The round seams of a robot arm must keep out splashed water and dust to IP54. Design one seal for both kinds of seam. The datum is the end face of the port, positive outward.

- Port: a rebate 115 mm in diameter, open at the end face. The seal has its first 2.5 mm; a rubber band fills the rest and backs the seal.
- The arm's outside is 118 mm at four of the six seams, and the seal should lie flush there. At the other two, both with the plastic ring below, it is 120 mm.
- At three seams a loose plastic ring, 114.2 × 120 mm, lies at +0.2 mm. The seal must press it against a housing that turns behind it at up to 180°/s.
- At the other three a flat metal shoulder closes right down on the end face.
- Warm, damp air, sap and some grease.
- It must come off and go on again by hand.
- 2,400 a year.

One shape has to cope with two gaps, 0.2 mm and none, so a thin lip does the sealing and a solid body holds it in place.

The body fills the 2.5 mm of rebate. Its bore is moulded at 112.5 mm, so it is stretched by 2.5 mm, or 2.2%, and grips without glue. A moulded bore of this size may come out 0.7 mm too wide, which still leaves 1.8 mm of stretch. With a bore of 114.5 mm there would be only 0.5 mm to start with, and some seals would lie loose. The body is 1.5 mm thick, as the rebate is deep: its outside is 115.5 mm as moulded and 118 mm once stretched, flush with the arm. A body 1.75 mm thick would stand 0.25 mm proud. At the two seams of 120 mm it lies 1 mm below the arm's outside. The model shows the seal as moulded, before it is stretched.

The lip rises 0.5 mm above the end face and narrows to 0.4 mm at its tip, on a diameter of 113.9 mm as moulded and 116.4 mm once stretched. Against the plastic ring it is squeezed by 0.3 mm and acts as the spring that holds the ring on the turning housing. The rubber itself does not rub there. Against a metal shoulder it is pressed down by the whole 0.5 mm, and metal still meets metal.

I mould it in NBR, which stands grease and damp. It is a plain ring without undercuts, so a simple two-part mould makes it.

The model, in build123d:

```python
"""Large seam seal."""

from types import SimpleNamespace
from build123d import *

EDGE = 0.3
DRILL_POINT = 0.3  # its length, times the drill's diameter
MODULE = dict(
    name=("Large", "Small"),
    # the metals of output flange, clamp ring and hub: the wrist's are light, for the shoulder's sake
    carrier=("steel C45", "aluminium 6061-T6"), clamp=("steel C45", "aluminium 7075-T6"), hub_metal=("alloy steel 42CrMo4", "aluminium 7075-T6"),
    # housing
    barrel_d=(120, 84), port_d=(118, 78), port_z=(76, 57), port_x=(75, 50), wall=(4.5, 3.5),
    back_r=(52, 39), crotch_r=(4, 2),
    rim_x=(45, 33), rim_half=(57, 39.5), rim_egg=(0.01, 0.08),  # the cap's rim: its reach toward the port, and its oval
    ring_d=(96, 68), ring_z=(52, 39), boss_d=(82, 60), boss_z=(87, 65),  # gear ring and motor boss
    # Beside a spigot or pilot every dowel is a coiled spring pin, which takes up the error between two drilled holes
    # seams: radial dowels carry the torque, and radial screws draw the port's ring tight on the spigot
    spigot_d=(98, 64), spigot_len=(13, 9), spigot_bore=(82, 50), collar_d=(114, 74.5),
    seam_count=(12, 8), seam_m=(4, 3), seam_screw=(12, 8), seam_z=(7, 4.5), seam_dowel=((4, 16), (3, 12)),
    seat_end_d=(16, 12), band_w=(11.5, 7.8),
    # crossed-roller bearing RB7013 or RA5008 and its clamps
    roller_bore=(70, 50), roller_d=(100, 66), roller_z=(4.5, 3.5), roller_w=(13, 8), race_d=(78, 54), relief_d=(92, 60),
    clamp_d=(115, 80), clamp_pcd=(107, 72), clamp_count=(12, 8),
    flange_pcd=(57, 40), flange_m=(5, 3), flange_screw=(14, 10), flange_dowel=((5, 12), (3, 8)), flange_bore=(42, 28.5), dish_z=(-6, -4.5), hub_bore=(65, 45), hub_z=(20, 13.5),
    # strain-wave set, high-torque size 25 or standard size 17, 34 or 26.5 from the cup's boss to the back of the circular spline
    ratio=(120, 100),
    cup_boss_d=(40, 27.2), cup_boss_z=(8, 4), cup_floor_z=(11, 6.5), cup_boss_w=(6, 4.5), cup_d=(62.4, 42.6), cup_pcd=(30, 20), cup_m=(6, 4), cup_screw=(20, 14),
    gear_d=(85, 60), gear_z=(32, 24), gear_w=(10, 6.5), gear_pcd=(75, 54), gear_m=(4, 3), gear_screw=(20, 16),
    cup_dowel=((5, 16), (3, 12)), gear_dowel=((4, 16), (3, 12)), gear_dowel_z=(36, 26.5),
    pin_floor=(1, 0.8), pin_room=(0.5, 0.3),  # spring pins are hollow, so their holes in hub and nut ring stop short of the gear's grease
    wave_z=(28, 21), wave_w=(5, 4.5), wave_lead_in=(0.8, EDGE), wave_dish_d=(44, 31),
    # bearing plate, ball bearings 6805 or 6803, and the seals on both sides of the wave generator: the inner one runs on the shaft's nose
    plate_w=(4, 3.5), plate_boss_d=(42, 30), seal_d=(32, 23), seal_z=(34.5, 27), seal_w=(4, 3), nose_d=(22, 15), inner_seal_d=(28, 21),
    shaft_d=(25, 17), shaft_bore=(19, 13), ball_d=(37, 26), ball_w=(7, 5), ball_race_d=(28.8, 19.9),
    # frameless motor
    stator_d=(68, 48), stator_bore=(46, 29), stator_z=(49, 40), stack=(28, 14), winding=(4, 3), rotor_bore=(28, 19.5), rotor_len=(28, 15), rotor_collar=(1.5, 2),
    lead_y=(-9, -6),
    # cable tube, brake, encoders and boards
    tube_d=(18, 12), tube_bore=(15, 10), bush_d=(20, 14), catch_r=(31.5, 21),
    # The nested wave springs, in N and N/mm. The bearings' keeps above the wave generator's thrust over 0.3 of tolerance
    bearing_spring=((170, 70), (85, 45)), brake_spring=((150, 70), (65, 40)),
    ring=((20, 34), (15, 29)), head=("iC-MU150", "iC-MU"), head_r=(13.48, 11.24),  # two-track nonius rings of 32 pole pairs, and their read heads
    board_d=(82, 59), board_flat=(33, 20.5), board_hole=(21, 15), spacer_pcd=(74, 52),
    power_d=(3.5, 3), bus_d=(2.4, 2), motor_lead_d=(3.5, 2.8), bend_r=(12, 9), tube_plug_y=(25, 18.5),
    # cap: its screws in the plane of the rim, and the ovals of its side and its top (front x, z, back x, z, half width) above the rim's lowest point
    cap_wall=(2.5, 2), cap_m=(3, 2.5), cap_screw=(8, 8), cap_seat=(2.5, 2), cap_lug=(10, 8), cap_stop=(5.4, 4.9),
    cap_holes=(((-65, 0), (56, 22), (56, -22)), ((-46.5, 0), (42, 14.5), (42, -14.5))),
    cap_rows=(((-58.5, 50, 40, 106, 53), (-48.5, 83, 32, 106.5, 43)), ((-41.5, 42, 27, 78, 35), (-35, 72, 19, 81.5, 29))),  # the sides have draft
    cap_shoulder=((0.18, 0.13), (0.25, 0.22)),
    # ratings at the joint
    rated=(140, 39), peak=(180, 54), speed=(180, 225),
)
SEAL_W = 2.5
BAND_T = 1.5
SEAL_GRIP = 1.25  # the moulded seal is smaller than its seat by this much, on the radius
SEAL_LIP = 0.5
PILOT_LEN = 1.5
RUN_GAP = 0.5
WASHER_GAP = 1.5
LIP_T, LIP_W, PLATE_STEP = 2, 1.25, 0.5  # the housing's lip locates the rear bearing, and the bearing plate has a seat of its own
STATOR_LEDGE, WINDING_ROOM, BALL_WALL = 1.5, 1, 3.5  # the stator stops on a ledge, and the large one's windings lie in recesses round the two bearings
SLEEVE_FLANGE = 0.6
SHIM_T = 0.2
PRESSURE_T = 0.8
LINING_T = 0.5
RATCHET_T = 1.5
RATCHET_RIM = 3.5
SLEEVE_NECK = 1
NUT_T = 3.3
HEAD_T = 0.9
HEAD_GAP = 0.4
LOW_SPACER = 10
HIGH_SPACER = 8
ENCODER_BOARD_T = 1.2
DRIVE_BOARD_T = 1.6
GUIDE_RIM = 0.75
TIE_W = 2.5


def module(size):
    """The sizes of one kind of module, with those that follow from them."""
    s = SimpleNamespace(**{name: pair[size] for name, pair in MODULE.items()})
    s.rebate_d = s.port_d - 2 * BAND_T
    s.seam_seat = s.rebate_d - 2 * (s.seam_m + EDGE)
    s.roller_end = s.roller_z + s.roller_w
    s.gear_end = s.gear_z + s.gear_w
    s.ledge_z = s.gear_end + s.plate_w
    s.plate_d = s.gear_d - PLATE_STEP
    s.washer_z = s.seal_z + s.seal_w
    s.front_ball_z = s.washer_z + WASHER_GAP
    s.inner_seal_z = s.wave_z - 1 - s.seal_w
    s.nose_z = s.inner_seal_z + RUN_GAP
    s.stack_end = s.stator_z + s.stack
    s.recess_d = s.stator_d - 2 * STATOR_LEDGE
    s.recess_z = s.stack_end + s.winding + WINDING_ROOM
    s.front_recess_z = s.stator_z - s.winding - WINDING_ROOM
    s.ball_boss_d = s.ball_d + 2 * BALL_WALL
    s.ball_floor_z = s.boss_z - LIP_T
    s.rear_ball_z = s.ball_floor_z - s.ball_w
    s.lip_d = s.ball_d - 2 * LIP_W
    s.shaft_end_d = s.shaft_d - 1
    s.neck_d = s.shaft_d + 2 * SLEEVE_NECK
    s.spring_d = s.lip_d - 2 * RUN_GAP
    s.lining_d = s.rotor_bore + 2 * RATCHET_RIM - 0.5
    s.shim_z = s.ball_floor_z + RUN_GAP + SLEEVE_FLANGE
    s.pressure_z = s.shim_z + SHIM_T + WASHER_GAP
    s.ratchet_z = s.pressure_z + PRESSURE_T + LINING_T
    s.step_z = s.ratchet_z + RATCHET_T + LINING_T
    s.motor_ring_z = s.step_z + NUT_T
    s.shaft_end = s.motor_ring_z - 0.2
    s.cup_boss_end = s.cup_boss_z + s.cup_boss_w
    s.hub_floor_z = s.cup_boss_z + PILOT_LEN
    s.flange_dowel_depth = s.hub_floor_z - s.pin_floor - DRILL_POINT * s.flange_dowel[0]
    s.flange_dowel_z = s.flange_dowel_depth - s.pin_room - s.flange_dowel[1]
    s.cup_dowel_depth = s.cup_screw - s.cup_boss_end - s.pin_floor - DRILL_POINT * s.cup_dowel[0]
    s.cup_dowel_z = s.cup_boss_end + s.cup_dowel_depth - s.pin_room - s.cup_dowel[1]
    s.lead_z = s.stack_end + 1
    s.encoder_z = s.boss_z + LOW_SPACER
    s.output_ring_z = s.encoder_z + ENCODER_BOARD_T + HEAD_T + HEAD_GAP
    s.drive_z = s.encoder_z + ENCODER_BOARD_T + HIGH_SPACER
    s.plug_z = s.drive_z + DRIVE_BOARD_T
    s.lane = s.power_d / 2 + 0.1
    s.tie_y = s.board_hole / 2 + GUIDE_RIM + RUN_GAP + TIE_W / 2
    return s


LARGE = module(0)


def half_section(corners):
    """The face of a round piece from corners (diameter, z); a third figure chamfers that corner, or rounds it if negative."""
    with BuildSketch() as section:
        Polygon(*[(c[0] / 2, c[1]) for c in corners], align=None)
        for d, z, size in (c for c in corners if len(c) > 2):
            corner = section.vertices().sort_by_distance((d / 2, z, 0))[0]
            if size > 0:
                chamfer(corner, size)
            else:
                fillet(corner, -size)
    return Plane.XZ * section.sketch.face()


def turned(corners, mode=Mode.ADD):
    revolve(half_section(corners), Axis.Z, mode=mode)


s = LARGE

# Drawn as moulded: on the rebate its outside comes up to the port's
tight, outer = s.rebate_d - 2 * SEAL_GRIP, s.port_d - 2 * SEAL_GRIP
lip = outer - 1.6
with BuildPart() as piece:
    turned([(tight, -SEAL_W), (outer, -SEAL_W), (outer, 0), (lip + 0.4, SEAL_LIP), (lip - 0.4, SEAL_LIP), (tight, 0)])

result = piece.part
```
